This plate carries the hose connection on top of a vacuum housing. All positions are from the centre of the air opening.

- Below: a flat housing face with a 48 x 2 O-ring in a groove round the opening. The plate must lie flat on it.
- Screws: four M4 x 10 on 72 x 76 mm, into threads 8 mm deep.
- Hose connection: a tube of 33.92 mm diameter, bonded in and pushed up from below. Its flange, 39 mm across and 1.5 thick, may not stand out below the plate.
- Room: 48 mm toward the middle of the housing, where a bracket sits, and 47 mm to each side, where slots begin.
- Loads: 60 kPa vacuum inside the ring, which is 118 N, and the pull of a hose.
- Quantity: 800 a year.

An upward pull on the hose should press on metal, not peel adhesive. The flange therefore sits in a pocket in the plate's underside, 39.4 mm across and 1.5 deep, and bears on the 2.5 mm of metal above it. The bore is 34 mm, which leaves 0.08 mm on the diameter for the adhesive. A 0.6 mm chamfer at the lower mouth leads the tube in.

The blank is laser-cut from 4 mm 6061-T6, then bored and chamfered. With 4 mm under the heads, M4 x 10 screws reach 6 mm into their threads.

At 88 x 92 mm with 3 mm corners, the plate stays 4 mm clear of the bracket and 1 mm clear of the slots. Its 4.5 mm screw holes keep 5.75 mm or more of metal to the edge.

The model, in CadQuery:

```python
"""Inlet plate."""

import cadquery as cq

lead_in = 0.6
plate_l = 88
plate_w = 92
plate_t = 4
plate_r = 3
plate_edge = 0.5
plate_screw_dx, plate_screw_dy = 72, 76
plate_screw_hole = 4.5
spigot_foot_d = 34
flange_d, flange_t, flange_play = 39, 1.5, 0.4  # under the plate

blank = (
    cq.Workplane("XY")
    .box(plate_l, plate_w, plate_t, centered=(True, True, False))
    .edges("|Z")
    .fillet(plate_r)
    .faces(">Z")
    .chamfer(plate_edge)
    .faces(">Z")
    .workplane(origin=(0, 0, 0))
    .rarray(plate_screw_dx, plate_screw_dy, 2, 2)
    .hole(plate_screw_hole)
)

plate = (
    blank.faces("<Z")
    .workplane(origin=(0, 0, 0))
    .cboreHole(spigot_foot_d, flange_d + flange_play, flange_t)  # takes the spigot's flange
)
mouth = plate.faces("|Z").faces("<Z[1]").edges(cq.selectors.RadiusNthSelector(0))

result = mouth.chamfer(lead_in)
```
